The fuselage joins all parts of a 0.5 kg racing quadcopter that flies nose first. Heights z run from the tail's foot, x and y from the body's axis.

- Four motors on ±x and ±y, 112 mm out, seats at z = 92: four M3 threads on a 16 mm circle at 45 degrees to x and y, 18 N upward a motor. Screws come from below in flanged bushes, shank 4.8 x 3.8 mm, flange 7 x 1 mm.
- Three 1.8 mm leads from each motor to the speed controller.
- Battery 38 x 33 mm (x, y), z = 41 to 117, drawn out downward; pad and plate above it, to z = 127.
- Speed controller 36 x 31 mm (20 mm hole square), then flight controller 37 mm square (30.5 mm), both M3.
- Tail below z = 46, 56.4 mm across: four sprung lugs on a 50.4 mm ring, reaching 53.4 mm diameter, z = 66 to 69, one 7 mm and three 3.6 mm wide, locked 9 degrees past ±x and ±y (the wide one past +x) by an 18 degree turn.
- Canopy above z = 135, 56.4 mm across, two M2 screws along x at z = 141.
- Two 4 mm power leads from the speed controller down the bay's +y side; beside them a capacitor, 8 mm across and 20 mm long, upright at x = 11.2, y = 21.3, its top at z = 116, glued in.
- Receiver 11 x 4 x 18 mm (x, y, z), taped to the wall on the -y side. Its dipole antenna, two 1.9 mm whips, leaves through both sides along x at y = -19.5, z = 51, and is glued in.
- Parked-car heat, 60 °C. 200 a year.

Four arms, a smooth skin and a deep bay in one piece suit filament printing, which needs no mould for 200 a year. PETG softens near 80 °C, clear of the parked car.

It prints upright, so the layers run along the arms and thrust does not peel them apart. The price is supports: the pods and arms start 23 and 29 mm above the bed, and the deck's four fingers reach 11 mm over the open bay, whose supports come out through its mouth. Each arm is 9 mm thick for low drag and 21 mm deep along the thrust. A 15 mm fillet spreads the root moment into the body.

The pod floors are 4 mm thick, 0.2 mm more than the bush shanks, so each floor is nipped before its bush seats. Counterbores of 7.4 mm admit flange and screw.

The bay is 39 x 34 mm, 0.5 mm clear of the pack all round, with wire channels beside it. A 4 mm deck carries one board on each side and is open above the lower board's motor pads for soldering. A pitched tunnel, 6 mm wide, takes three leads side by side through each arm. Flared slots, ramps and detents guide the tail's lugs.

CAD program (FreeCAD, mm):

```python
"""Fuselage."""

import FreeCAD as App
import Part
from FreeCAD import Vector
from math import atan, cos, degrees, hypot, radians, sin, sqrt, tan

TAIL_SEAM, CANOPY_SEAM, SEAM_RADIUS, BODY_RADIUS, SEAM_SLOPE = 46, 135, 28.2, 31.2, 0.14
FUSELAGE_SKIN = [(SEAM_RADIUS, TAIL_SEAM), (BODY_RADIUS, (TAIL_SEAM + CANOPY_SEAM) / 2), (SEAM_RADIUS, CANOPY_SEAM)]
PRINT_PLAY = 0.2
BED_TURN = 45  # the arms lie on the diagonals of the printer's bed
MOTOR_RADIUS, MOTOR_SEAT = 112, 92
ARM_ANGLES = (90, 0, 270, 180)
ARM_THICKNESS, ARM_Z, ARM_FLANK, ARM_NOSE, ARM_TRAIL = 9, 88, 24, 4.1, 1.2  # thickest at ARM_Z; radii of flanks and edges
ARM_ROOT_FILLET, POD_FILLET = 15, 4
POD_RADIUS, POD_LENGTH, POD_TIP = 13.8, 23.5, 1
EAR_REACH, EAR_WIDTH, EAR_Z = 18, 8.6, 90
NOTCH_RADIUS = 83  # the motor leads dive into the leading edge here
TUNNEL_WIDTH, TUNNEL_HEIGHT, TUNNEL_ROOF, TUNNEL_Z, TUNNEL_DIVE = 6, 3, 2, 89.5, (90, 70)
POD_FLOOR, POD_COUNTERBORE, POD_RELIEF = 4, 7.4, 7
POD_BREAKOUT = 9.5  # below this depth a counterbore opens outward, to leave blunt edges
BUSH_D = 4.8
M2_INSERT_D = 3
M3_INSERT_D = 4
INSERT_LENGTH = 4
BATTERY, BATTERY_CORNER, BAY_PLAY = (38, 33, 76), 3, 0.5
BAY_TOP = 127
BAY_LEDGE = 6
X_CHANNELS, Y_CHANNELS, CHANNEL_CORNER = (54, 24), (26, 51.2), 4.1
CHANNEL_REACH = [(28, 78), (28, 112), (25.7, CANOPY_SEAM)]  # radius and height, leaving a wall of 2.5
DECK_BOTTOM, DECK_TOP, COLLAR_RADIUS, SCREW_TIP_ROOM = 134, 138, 26, 1.5
ESC_PATTERN = 20
FC_PATTERN = 30.5
DECK_OPENING, DECK_FINGER, DECK_UNDERCUT = 24, 8, 2.5  # radius of the opening; four fingers in it carry the boards
LUG_X, LUG_WIDTH, LUG_TOP = (19.4, 23.4), 8, 144.5
CANOPY_SCREW_Z = 141
SOCKET_RADIUS = 25.4
TONGUE_TOP = 72
SOCKET_LEAD_IN = 0.3
TONGUE_NOSE = 3
BAYONET_TURN, BAYONET_LUG, KEY_LUG, LUG_HEIGHT, LUG_PROUD = 18, 3.6, 7, 3, 1.5
BAYONET_LUGS = {0: KEY_LUG, 90: BAYONET_LUG, 180: BAYONET_LUG, 270: BAYONET_LUG}  # widths by angle: the tail goes on one way only
BAYONET_TOP = TONGUE_TOP - TONGUE_NOSE
SLOT_FLARE, SLOT_FLARE_LENGTH, RAMP, RAMP_RISE = 1.5, 5, 4.2, 1.2
DETENT, DETENT_RADIUS, TRACK_PLAY = 0.5, 3, 0.2  # the battery's pad takes up the play
TICK, TICK_ANGLE = (0.5, 1.2, 4), 45  # depth, width and length of the index marks at the seam
WHIP_Z = 51
WHIP_D = 1.9
WHIP_Y = -19.5  # the dipole's middle passes behind the pack
BOLT_CIRCLE = 16
CAPACITOR_D, CAPACITOR_LENGTH, CAPACITOR_TOP, CAPACITOR_AT = 8, 20, 116, (11.2, 21.3)
MOTOR_HOLES = [(BOLT_CIRCLE / 2 * cos(radians(a)), BOLT_CIRCLE / 2 * sin(radians(a))) for a in (45, 135, 225, 315)]
ORIGIN, X, Y, Z = Vector(0, 0, 0), Vector(1, 0, 0), Vector(0, 1, 0), Vector(0, 0, 1)


def square(pitch):
    return [(sx * pitch / 2, sy * pitch / 2) for sx, sy in ((1, 1), (-1, 1), (-1, -1), (1, -1))]


def polygon(points):
    """A flat face with the given corners."""
    return Part.Face(Part.makePolygon(points + points[:1]))


def slot(start, end, width, normal=Z):
    """Outline of a slot between the centres of its round ends."""
    along = (end - start).normalize() * (width / 2)
    side = normal.cross(along)
    return Part.Wire([
        Part.LineSegment(start - side, end - side).toShape(),
        Part.Arc(end - side, end + along, end + side).toShape(),
        Part.LineSegment(end + side, start + side).toShape(),
        Part.Arc(start + side, start - along, start - side).toShape(),
    ])


def block(width, depth, bottom, top):
    """A box centred on the z axis."""
    return Part.makeBox(width, depth, top - bottom, Vector(-width / 2, -depth / 2, bottom))


def uprights(box):
    return [e for e in box.Edges if e.BoundBox.ZLength > 1]


def rounded_block(width, depth, corner, bottom, top):
    box = block(width, depth, bottom, top)
    return box.makeFillet(corner, uprights(box))


def around(shape):
    """Four copies about z, one for each arm."""
    return [shape.rotated(ORIGIN, Z, a) for a in ARM_ANGLES]


def turned(*outline, angle=360):
    """A solid of revolution about z through (radius, height) corners."""
    return polygon([Vector(r, 0, z) for r, z in outline]).revolve(ORIGIN, Z, angle)


def profile(skin):
    """Half the body's section within a skin line."""
    points = [Vector(r, 0, z) for r, z in skin]
    inside = Part.makePolygon([points[-1], Vector(0, 0, points[-1].z), Vector(0, 0, points[0].z), points[0]])
    return Part.Face(Part.Wire([Part.Arc(*points).toShape()] + inside.Edges))


def spun(section):
    """A section turned about z, with its seam between two arms."""
    return section.rotated(ORIGIN, Z, BED_TURN).revolve(ORIGIN, Z, 360)


def sector(inner, outer, bottom, top, start, end):
    """Part of a ring about z, between two angles."""
    ring = turned((inner, bottom), (outer, bottom), (outer, top), (inner, top), angle=end - start)
    return ring.rotated(ORIGIN, Z, start)


def half_angle(width, radius=SOCKET_RADIUS):
    return width / 2 / radius / radians(1)


def arm():
    """One arm along +x with its pod, flat on top for the motor."""
    # The rounded edges touch the flanks on the lines through both centres
    offset = ARM_FLANK - ARM_THICKNESS / 2
    nose = sqrt((ARM_FLANK - ARM_NOSE) ** 2 - offset ** 2)
    trail = -sqrt((ARM_FLANK - ARM_TRAIL) ** 2 - offset ** 2)

    def touch(side, centre, radius):
        return Vector(20, side * offset * radius / (ARM_FLANK - radius), ARM_Z + centre * ARM_FLANK / (ARM_FLANK - radius))

    nose_right, nose_left = touch(1, nose, ARM_NOSE), touch(-1, nose, ARM_NOSE)
    trail_right, trail_left = touch(1, trail, ARM_TRAIL), touch(-1, trail, ARM_TRAIL)
    section = Part.Wire([
        Part.Arc(trail_right, Vector(20, ARM_THICKNESS / 2, ARM_Z), nose_right).toShape(),
        Part.Arc(nose_right, Vector(20, 0, ARM_Z + nose + ARM_NOSE), nose_left).toShape(),
        Part.Arc(nose_left, Vector(20, -ARM_THICKNESS / 2, ARM_Z), trail_left).toShape(),
        Part.Arc(trail_left, Vector(20, 0, ARM_Z + trail - ARM_TRAIL), trail_right).toShape(),
    ])
    body = Part.Face(section).extrude(Vector(MOTOR_RADIUS - 20, 0, 0))

    tip = MOTOR_SEAT - POD_LENGTH
    belly_z = tip - POD_TIP + POD_RADIUS * sqrt(2)
    belly = [Vector(MOTOR_RADIUS + POD_RADIUS * cos(radians(a)), 0, belly_z - POD_RADIUS * sin(radians(a))) for a in (0, 22.5, 45)]
    rest = Part.makePolygon([
        belly[2],
        Vector(MOTOR_RADIUS + POD_TIP, 0, tip),
        Vector(MOTOR_RADIUS, 0, tip),
        Vector(MOTOR_RADIUS, 0, MOTOR_SEAT + 16),
        Vector(MOTOR_RADIUS + POD_RADIUS, 0, MOTOR_SEAT + 16),
        belly[0],
    ])
    pod = Part.Face(Part.Wire([Part.Arc(*belly).toShape()] + rest.Edges))
    body = body.fuse(pod.revolve(Vector(MOTOR_RADIUS, 0, 0), Z, 360))
    body = body.makeFillet(POD_FILLET, [e for e in body.Edges if isinstance(e.Curve, Part.BSplineCurve) and e.CenterOfMass.x > NOTCH_RADIUS])

    hinge = Vector(MOTOR_RADIUS, 0, EAR_Z)
    ear = Part.Face(Part.Wire(Part.makeCircle(EAR_WIDTH / 2, hinge + Vector(EAR_REACH - EAR_WIDTH / 2, 0, 0), Z)))
    body = body.fuse(ear.rotated(hinge, Y, -15).revolve(hinge, Y, 105))
    return body.cut(Part.makeBox(60, 40, 20, Vector(NOTCH_RADIUS, -20, MOTOR_SEAT)))


def tunnel():
    """The way of three motor leads through the arm along +x, with a pitched roof that prints without supports."""
    mouth, level = TUNNEL_DIVE
    side, floor = TUNNEL_WIDTH / 2, -TUNNEL_HEIGHT / 2
    right = [(side - 1, floor), (side, floor + 1), (side, 0.5), (side - TUNNEL_ROOF, 0.5 + TUNNEL_ROOF)]
    outline = right + [(-y, h) for y, h in right[::-1]]
    section = polygon([Vector(level, y, TUNNEL_Z + h) for y, h in outline])
    dive = section.extrude(Vector(mouth - level, 0, MOTOR_SEAT + TUNNEL_HEIGHT / 2 + 0.1 - TUNNEL_Z))
    return dive.fuse(section.extrude(Vector(22 - level, 0, 0))).removeSplitter()


def bay():
    """Battery bay, speed controller's room and the four wire channels."""
    width, depth = BATTERY[0] + 2 * BAY_PLAY, BATTERY[1] + 2 * BAY_PLAY
    reach = turned((0, TAIL_SEAM), (SOCKET_RADIUS, TAIL_SEAM), (SOCKET_RADIUS, TONGUE_TOP + 1), *CHANNEL_REACH, (0, CANOPY_SEAM))
    reach = reach.rotated(ORIGIN, Z, 45)  # its seam lies between two channels
    channels = rounded_block(*X_CHANNELS, CHANNEL_CORNER, TAIL_SEAM, DECK_BOTTOM)
    channels = channels.fuse(rounded_block(*Y_CHANNELS, CHANNEL_CORNER, TAIL_SEAM, DECK_BOTTOM)).removeSplitter()
    room = channels.common(reach)
    pack = rounded_block(width, depth, BATTERY_CORNER + BAY_PLAY, TAIL_SEAM, BAY_TOP)
    controller = block(width, depth, BAY_TOP, DECK_BOTTOM)
    controller = controller.makeChamfer(BAY_LEDGE, uprights(controller))
    room = room.fuse(pack).fuse(controller)
    # Lead-in at the mouth, for the tail's tongues and the pack's corners
    lead_in = Part.makeCone(SOCKET_RADIUS + SOCKET_LEAD_IN, SOCKET_RADIUS - 2, SOCKET_LEAD_IN + 2, Vector(0, 0, TAIL_SEAM))
    room = room.fuse(lead_in.rotated(ORIGIN, Z, -BAYONET_TURN / 2))  # its seam falls in a bayonet groove
    # The capacitor's niche beside the power leads, with a pitched roof
    niche = CAPACITOR_D + PRINT_PLAY
    start = Vector(CAPACITOR_AT[0], CAPACITOR_AT[1] - CAPACITOR_D, CAPACITOR_TOP)
    end = Vector(CAPACITOR_AT[0], CAPACITOR_AT[1], CAPACITOR_TOP)
    rise = Vector(0, 0, niche / 2)
    seat = slot(start, end, niche)
    ridge = slot(start + rise, end + rise, niche - niche * tan(radians(40)))
    room = room.fuse(Part.Face(seat).extrude(Vector(0, 0, -CAPACITOR_LENGTH - PRINT_PLAY)))
    return room.fuse(Part.makeLoft([seat, ridge], True, True)).removeSplitter()


def deck_opening():
    """Open above the speed controller's four rows of motor pads, for the soldering iron, the leads and the cooling air."""
    inner, outer = LUG_X[0], LUG_X[0] + DECK_UNDERCUT
    right = [(outer, DECK_BOTTOM), (inner, DECK_BOTTOM + DECK_UNDERCUT), (inner, DECK_TOP)]
    outline = right + [(-x, z) for x, z in right[::-1]]
    reach = DECK_OPENING + 1
    opening = polygon([Vector(x, -reach, z) for x, z in outline]).extrude(Vector(0, 2 * reach, 0))
    height = DECK_TOP - DECK_BOTTOM
    plan = Part.makeCylinder(DECK_OPENING, height, Vector(0, 0, DECK_BOTTOM))
    tip = ESC_PATTERN / sqrt(2)
    finger = Part.Face(slot(Vector(tip, 0, DECK_BOTTOM), Vector(tip + DECK_OPENING, 0, DECK_BOTTOM), DECK_FINGER)).extrude(Vector(0, 0, height))
    for angle in (45, 135, 225, 315):
        plan = plan.cut(finger.rotated(ORIGIN, Z, angle))
    return opening.common(plan)


def bayonet_groove(width):
    """Flared entry, ramp and track for a lug of the tail; the narrow lugs click over a detent."""
    side, floor = width / 2 + PRINT_PLAY, SOCKET_RADIUS + LUG_PROUD
    lug, entry, home = half_angle(2 * side), -BAYONET_TURN / 2, BAYONET_TURN / 2
    land, roof = BAYONET_TOP - LUG_HEIGHT - TRACK_PLAY, BAYONET_TOP + TRACK_PLAY
    bump = half_angle(2 * sqrt(DETENT * (2 * DETENT_RADIUS - DETENT)), floor)
    flare_height = SLOT_FLARE_LENGTH + 2
    wide = side + SLOT_FLARE
    narrow = wide - flare_height * SLOT_FLARE / SLOT_FLARE_LENGTH
    flare = polygon([
        Vector(0, -wide, TAIL_SEAM),
        Vector(0, wide, TAIL_SEAM),
        Vector(0, narrow, TAIL_SEAM + flare_height),
        Vector(0, -narrow, TAIL_SEAM + flare_height),
    ])
    ramp = polygon([
        Vector(0, 0, land - RAMP_RISE * (side + RAMP) / RAMP),
        Vector(0, side + RAMP, land),
        Vector(0, 0, land),
    ])
    lead_ins = flare.extrude(X * SEAM_RADIUS).fuse(ramp.extrude(X * SEAM_RADIUS)).rotated(ORIGIN, Z, entry)
    groove = lead_ins.common(sector(SOCKET_RADIUS - 1, floor, TAIL_SEAM, roof, -45, 45))
    groove = groove.fuse(sector(SOCKET_RADIUS - 1, floor, TAIL_SEAM, roof, entry - lug, entry + lug))
    groove = groove.fuse(sector(SOCKET_RADIUS - 1, floor, land, roof, entry, home + lug)).removeSplitter()
    if width == BAYONET_LUG:
        at = Vector(floor + DETENT_RADIUS - PRINT_PLAY - DETENT, 0, BAYONET_TOP - LUG_HEIGHT / 2 - LUG_HEIGHT)
        detent = Part.makeCylinder(DETENT_RADIUS, 2 * LUG_HEIGHT, at)
        groove = groove.cut(detent.rotated(ORIGIN, Z, home - lug - bump))
    return groove


def tick(angle):
    """An index mark across the tail's seam."""
    mark = Part.makeBox(2, TICK[1], 2 * TICK[2], Vector(0, -TICK[1] / 2, -TICK[2]))
    mark = mark.rotated(ORIGIN, Y, degrees(atan(SEAM_SLOPE)))
    mark = mark.translated(Vector(SEAM_RADIUS - TICK[0], 0, TAIL_SEAM))
    return mark.rotated(ORIGIN, Z, TICK_ANGLE + angle)


body = spun(profile(FUSELAGE_SKIN)).fuse(around(arm()))
body = body.makeFillet(ARM_ROOT_FILLET, [
    e for e in body.Edges
    if isinstance(e.Curve, Part.BSplineCurve) and hypot(e.CenterOfMass.x, e.CenterOfMass.y) < NOTCH_RADIUS / 2
])
# Collar and deck, with a lug for each canopy screw
body = body.fuse(turned(
    (0, CANOPY_SEAM), (COLLAR_RADIUS, CANOPY_SEAM), (COLLAR_RADIUS, DECK_TOP - 0.5), (COLLAR_RADIUS - 0.5, DECK_TOP), (0, DECK_TOP)
))
for side in (-1, 1):
    middle = side * sum(LUG_X) / 2
    body = body.fuse(block(LUG_X[1] - LUG_X[0], LUG_WIDTH, DECK_TOP, LUG_TOP).translated(Vector(middle, 0, 0)))
    clearance = block(6, LUG_WIDTH + 2 * PRINT_PLAY, CANOPY_SEAM, CANOPY_SEAM + 10)
    body = body.cut(clearance.translated(Vector(side * (LUG_X[1] + 3), 0, 0)))
    body = body.cut(Part.makeCylinder(M2_INSERT_D / 2, INSERT_LENGTH, Vector(middle - INSERT_LENGTH / 2, 0, CANOPY_SCREW_Z), X))
body = body.cut(bay())
body = body.cut(deck_opening())
depth = INSERT_LENGTH + SCREW_TIP_ROOM
body = body.cut([Part.makeCylinder(M3_INSERT_D / 2, depth, Vector(x, y, DECK_TOP - depth)) for x, y in square(ESC_PATTERN) + square(FC_PATTERN)])
body = body.cut(around(tunnel()))
for angle, width in BAYONET_LUGS.items():
    body = body.cut(bayonet_groove(width).rotated(ORIGIN, Z, angle))
body = body.cut([tick(-BAYONET_TURN / 2), tick(BAYONET_TURN / 2)])  # the tail's mark, open and locked
# Slits into which the whips are glued, behind the pack
slit = slot(Vector(-SEAM_RADIUS, WHIP_Y, 2 * TAIL_SEAM - WHIP_Z), Vector(-SEAM_RADIUS, WHIP_Y, WHIP_Z), WHIP_D + PRINT_PLAY, X)
body = body.cut(Part.Face(slit).extrude(Vector(2 * SEAM_RADIUS, 0, 0)))
# Motor seats: 16 x 16 pattern, screwed from the tail side
seat = Vector(MOTOR_RADIUS, 0, MOTOR_SEAT)
body = body.cut(around(Part.makeCylinder(POD_RELIEF / 2, 3, seat - Vector(0, 0, 3))))
for x, y in MOTOR_HOLES:
    bush = Part.makeCylinder((BUSH_D + PRINT_PLAY) / 2, POD_FLOOR, seat + Vector(x, y, -POD_FLOOR))
    body = body.cut(around(bush))
    counterbore = Part.makeCylinder(POD_COUNTERBORE / 2, 25, seat + Vector(x, y, -POD_FLOOR - 25))
    body = body.cut(around(counterbore))
for angle in (45, 135, 225, 315):
    breakout = Part.makeBox(POD_COUNTERBORE, POD_COUNTERBORE, 15, seat + Vector(BOLT_CIRCLE / 2, -POD_COUNTERBORE / 2, -POD_BREAKOUT - 15))
    body = body.cut(around(breakout.rotated(seat, Z, angle)))

result = body.removeSplitter().rotated(ORIGIN, Z, BED_TURN)
Part.show(result)
```
